Below a sewing machine's plate, a looper and its drive swing in an open bay. This part closes the bay's front and both sides.

Datum: needle line x 0, middle plane y 0, plate top z 0; x forward, near side −y; in mm.

- The body's side faces are at y ±26, each with an M3 thread at x −33, z −43.
- The bay's floor is at z −50 and the plate's underside at z −3. The body's front below the bay is at x 28.
- Moving parts reach x 26 and y 25.4.
- Oiling, with the part in place: from the far side at x −21.7 and x 8.5, both z −15; from the near side to a hole at x 20, y −10, z −32.
- Keep hands and loose cloth out. Damp cloth rubs past it.
- 150 a year.

A U of 1 mm stainless sheet closes three sides with two bends and two screws, and damp cloth will not rust it. Its inside is 52 mm wide, so it slides over the body's faces, and its front stands at x 27, 1 mm clear of the looper's hub. The outside is then flush with the body at x 28. At the far side only 0.6 mm is left to the moving screw heads, so the legs must be bent square.

It runs from z −49.5 to −8, just above the bay's floor and 5 mm under the plate. The free corners are rounded to 2 mm.

Two 5 mm ports face the far oiling points. On the near side a 6 mm window at x 18 lets a thin spout in almost straight to the oil hole, which lies 16 mm behind the sheet and 2 mm to the side. At 6 mm the window is too small for a finger to reach the looper's hub, so it needs no plug.

The part in CadQuery (millimetres):

```python
"""Looper cover."""

import math
import cadquery as cq

CLEAR = {3: 3.4, 4: 4.5, 5: 5.5, 8: 9, 10: 11}  # ISO 273 medium

SIDE = 26
FRONT = 28
OIL_PORT = 5
LOOPER_PORT_Z, LOOPER_OIL_Z = -15, -32
FEED_X = -27.7
FEED_T = 12
FEED_MID = FEED_X + FEED_T / 2
CRANK_R = 7
CRANK_LAG = 5
CRANK_Y = -CRANK_R * math.cos(math.radians(CRANK_LAG))
CROSS_OFFSET = 5
LOOPER_POST = (20, -4)
LOOPER_CRANK = 14
LOOPER_SWING = math.degrees(math.asin((CRANK_Y - CROSS_OFFSET - LOOPER_POST[1]) / LOOPER_CRANK))  # drawn back, as the needle is down
CROSS_X = LOOPER_POST[0] - LOOPER_CRANK * math.cos(math.radians(LOOPER_SWING))
GUARD_T = 1
LOOPER_COVER_X, LOOPER_COVER_ZS, LOOPER_COVER_SCREW, LOOPER_WINDOW = -37.5, (-49.5, -8), (-33, -43), (6, 18)  # the window's diameter and place

width = LOOPER_COVER_ZS[1] - LOOPER_COVER_ZS[0]
corner = 2
base = cq.Workplane("XY", origin=(LOOPER_COVER_X, 0, LOOPER_COVER_ZS[0]))

# The bent strip, open at the back
inside = (
    base.box(FRONT - GUARD_T - LOOPER_COVER_X, 2 * SIDE, width, centered=(False, True, False))
    .edges("|Z and >X")
    .fillet(GUARD_T)
)
strip = (
    base.box(FRONT - LOOPER_COVER_X, 2 * (SIDE + GUARD_T), width, centered=(False, True, False))
    .edges("|Z and >X")
    .fillet(2 * GUARD_T)
    .cut(inside)
)

# The four corners of the strip
strip = strip.faces("<X").edges("|Y").fillet(corner)

# Screw holes through both sides
screws = (
    cq.Workplane("XZ")
    .center(*LOOPER_COVER_SCREW)
    .circle(CLEAR[3] / 2)
    .extrude(SIDE + 2 * GUARD_T, both=True)
)

# Oil ports in the +Y side
ports = (
    cq.Workplane("XZ", origin=(0, SIDE - GUARD_T, 0))
    .pushPoints([(round(x, 1), LOOPER_PORT_Z) for x in (FEED_MID, CROSS_X)])
    .circle(OIL_PORT / 2)
    .extrude(-3 * GUARD_T)
)

# Oil window in the -Y side
window = (
    cq.Workplane("XZ", origin=(0, -SIDE + GUARD_T, 0))
    .center(LOOPER_WINDOW[1], LOOPER_OIL_Z)
    .circle(LOOPER_WINDOW[0] / 2)
    .extrude(3 * GUARD_T)
)

result = strip.cut(screws).cut(ports).cut(window)
```
